- Lit front of a crescent-shaped night light that also holds a fan head in its pivots. It must glow evenly, with LEDs behind it along the outer wall.
- Datum: middle of the pivot axis; x right, y up, z forward; angles from +x.
- Housing: rim recess R98.8 about (-5, -4.2) at z = 24, open at 40°; throat wall's hidden face at radius 77.3. Screw seats at z = -7, radius 84.5, at -9, 9, 72, 100, 133, 171, 189, 213 and 280°; 2.6 mm screws reach 7.2 mm past them.
- Head: Ø10.8 stubs on the x axis, x = ±72 to ±84; their lugs and the housing's stops need 9.8 mm clear above and below. Each stub bears a friction ring of Ø11.65 at x = ±74.6, which the closed seat must squeeze to 11.1 mm to hold the tilt.
- Must press a foam pad (top at z = -6.7) by 1.3 mm at (-25, -85) and (-54, -71), and shut in a board ending at z = -3.2 at (77.5, -41).
- Must keep the motor's leads in a 0.9 mm slot in the housing, at radius 90.8 and -9°, open to the front at z = -7.3.
- A hand may push the head's rim with 40 N.
- 200,000 a year, indoors.

An even glow rules out bosses or ribs behind the face, because they would show as shadows. The face is therefore a dish 2.2 mm thick, plain but for a cowl over each pivot, moulded in opal polycarbonate, which spreads the light and is tough enough for thread-forming screws.

All fixings hang on a 1.7 mm tongue along the inner edge, 0.15 mm outside the throat wall. Nine ears of 6.5 mm on short ribs take the screws. They are 8 mm tall, enough for the 7.2 mm of thread. The rib at -9° runs on to radius 91.7 and shuts the motor's leads into their slot. The outer edge only lies in the rim, with a 0.25 mm seam.

At each pivot a half bore of 11.1 mm closes over the stub and squeezes its friction ring, with a screw on either side to carry the head's load. The tongue is cut away there for the lugs and their stops. Two fingers reach down to the foam pad, and a third stops 0.3 mm short of the board, so that it shuts the board in without clamping it.

CAD program (CadQuery, mm):

```python
"""Diffuser."""

from math import atan2, cos, degrees, hypot, radians, sin, tan
import cadquery as cq


def polar(r, angle, z=0):
    return cq.Vector(r * cos(radians(angle)), r * sin(radians(angle)), z)


def slope(angle):
    return tan(radians(angle))


WALL = 1.8
DRAFT = 1
RIB_DRAFT = 0.6
PLAY = 0.15
FRAME_R, THROAT_R, FRONT = 100, 75.5, 24
OPENING_AT, ECCENTRIC, TIP_OFFSET, TIP_R = 40, 6.5, 24.5, 18
DISH_WALL, DISH_FROM, DISH_TO = 2.2, 25, 65  # the dish leans from the axis by these angles at throat and rim
LIP_T = 1.2  # the rim round the diffuser; the rest of the wall is a ledge for its edge
BACK = -40
SEAM = 0.25
TONGUE_T, TONGUE_END, EAR_D, EAR_TOP, WEB_T = 1.7, -7, 6.5, 1, 2.4  # the diffuser's tongue and what hangs on it
CENTRE, FLOOR = polar(-ECCENTRIC, OPENING_AT), BACK + WALL
PILOT_D = 2.1
WELL_R = 84.5
PIVOT_WELLS = (-9, 9, 171, 189)
WELL_ANGLES = (*PIVOT_WELLS, 72, 100, 133, 213, 280)
WELLS = [polar(WELL_R, angle, TONGUE_END) for angle in WELL_ANGLES]
COWL_D = 13.6
COWL_X = 72
STUB_D = 10.8
STUB_END, TILT, STOP_T = 84, 45, 1.6
LUG_REACH = 7.6
LUG_TIP_R = 2.8
LUG_TIP = polar(LUG_REACH, TILT - 90)  # across and along the air, at the end of its swing
PANEL_AT = -30
BOARD_R = 90
BOARD_W = 35
BOARD_STOP_U = 9
GRIP_R = 90.8
GRIP_W = 0.9
CELL_AT = 245
CELL_R = 81.5
CELL_Z = -20
CELL_D = 18.6
CRADLES = [(-16, 0), (16, 0)]
FOAM_W = 10
FOAM_T = 4
FOAM_SQUEEZE = 1.3
PANEL = cq.Plane(CENTRE + polar(BOARD_R, PANEL_AT, FLOOR), polar(1, PANEL_AT + 90), polar(1, PANEL_AT))
CRADLE = cq.Plane(CENTRE + polar(CELL_R, CELL_AT, CELL_Z), polar(1, CELL_AT + 90), cq.Vector(0, 0, 1))


def turned(points):
    """A solid of revolution about z from (radius, height) points."""
    return cq.Workplane("XZ").polyline(points).close().revolve(360, (0, 0, 0), (0, 1, 0))


def about_z(body, angle):
    return body.rotate((0, 0, 0), (0, 0, 1), angle)


def drafted(plan, start, end, angle=RIB_DRAFT):
    """A plan, symmetrical about x, raised from one height to another, narrowing as it goes."""
    body = cq.Workplane("XY").placeSketch(plan).extrude(abs(end - start), taper=angle)
    if end < start:
        body = body.rotate((0, 0, 0), (1, 0, 0), 180)
    return body.translate((0, 0, start))


def bar(x, y, length, width):
    return cq.Sketch().push([(x, y)]).rect(length, width).reset()


def disc(d):
    return cq.Sketch().circle(d / 2)


def pins(d, start, end):
    """A round on each side of the pivot axis."""
    pin = cq.Workplane("YZ").workplane(offset=start).circle(d / 2).extrude(end - start)
    return pin.union(about_z(pin, 180))


def front_half(body):
    """What lies above z = 0."""
    return body.intersect(cq.Workplane("XY").box(4 * FRAME_R, 4 * FRAME_R, FRAME_R, centered=(True, True, False)))


def crescent(inset):
    """The frame's drafted outline with its opening and round tips, set in from the outer skin."""
    top = FRONT + 2
    rim_inset = inset - (top - FRONT) * slope(DRAFT)
    apex = (TIP_OFFSET - rim_inset) / sin(radians(OPENING_AT))
    # drawn with the opening on +x, then turned to its place
    far, side = apex + FRAME_R * cos(radians(OPENING_AT)), FRAME_R * sin(radians(OPENING_AT))
    plan = (
        cq.Sketch()
        .push([(-ECCENTRIC, 0)])
        .circle(FRAME_R - rim_inset)
        .reset()
        .polygon([(apex, 0), (far, -side), (far, side), (apex, 0)], mode="s")
        .reset()
        .vertices()
        .fillet(TIP_R - rim_inset)
        .reset()
    )
    return about_z(drafted(plan, top, BACK + inset, DRAFT), OPENING_AT)


def dish(depth):
    """All that lies in front of the trumpet-shaped face, taken a depth behind it."""
    start, end = polar(1, DISH_FROM), polar(1, DISH_TO)
    rings = []
    for angle in range(DISH_FROM - 10, DISH_TO + 11, 10):
        way = polar(1, angle)
        out, up = (start.x - way.x) / (start.x - end.x), (way.y - start.y) / (end.y - start.y)
        rings.append(
            cq.Wire.makeCircle(
                THROAT_R + out * (FRAME_R - THROAT_R) + depth * way.x,
                cq.Vector(-ECCENTRIC * out, 0, up * FRONT - depth * way.y),
                cq.Vector(0, 0, 1),
            )
        )
    return about_z(cq.Workplane(obj=cq.Solid.makeLoft(rings)), OPENING_AT)


def ray(start, end, width):
    """The plan of a rib along +x, from one radius to another."""
    return bar((start + end) / 2, 0, end - start, width)


inner, outer = THROAT_R + WALL + PLAY, THROAT_R + WALL + PLAY + TONGUE_T
lean, root = -TONGUE_END * slope(DRAFT), inner + TONGUE_T / 2

# the lit face carries nothing: all fixings hang on a tongue along its inner edge, behind the lamps
fixings = turned(
    [(inner, 0), (inner + lean, TONGUE_END), (outer - lean, TONGUE_END), (outer, 0), (outer, 4), (inner, 4)]
).cut(drafted(bar(0, 0, 2 * FRAME_R, 2 * (LUG_TIP.x + LUG_TIP_R + STOP_T + PLAY)), TONGUE_END, FRONT))

# an ear for each screw; the first reaches on over the motor's leads and keeps them in their slot
for angle in WELL_ANGLES:
    reach = GRIP_R + GRIP_W if angle == WELL_ANGLES[0] else WELL_R
    fixings = fixings.union(about_z(drafted(ray(root, reach, WEB_T), EAR_TOP, TONGUE_END), angle))
ear = drafted(disc(EAR_D), EAR_TOP - TONGUE_END, 0)
pilot = drafted(disc(PILOT_D + 0.2), 0, EAR_TOP - TONGUE_END)
for well in WELLS:
    fixings = fixings.union(ear.translate(well))
for well in WELLS:
    fixings = fixings.cut(pilot.translate(well))

# two fingers press the cell's pad, and one shuts the board in
fingers = [(CRADLE.toWorldCoords(at), FOAM_W / 2 - 1, CELL_Z + CELL_D / 2 + FOAM_T - FOAM_SQUEEZE) for at in CRADLES]
for at, past, end in [*fingers, (PANEL.toWorldCoords((BOARD_STOP_U, 0)), 0.5, FLOOR + BOARD_W + 0.3)]:
    plan = ray(root, hypot(at.x, at.y) + past, WEB_T)
    fixings = fixings.union(about_z(drafted(plan, EAR_TOP, end), degrees(atan2(at.y, at.x))))
fixings = fixings.intersect(crescent(WALL + SEAM))

diffuser = (
    front_half(dish(DISH_WALL))
    .union(fixings)
    .cut(dish(0))
    .intersect(crescent(LIP_T + SEAM))
)

# the front halves of the pivot seats
seats = front_half(pins(COWL_D, COWL_X, STUB_END + 4)).intersect(dish(DISH_WALL / 2))
diffuser = diffuser.union(seats).cut(pins(STUB_D + 2 * PLAY, COWL_X, STUB_END + 4))

result = diffuser
```
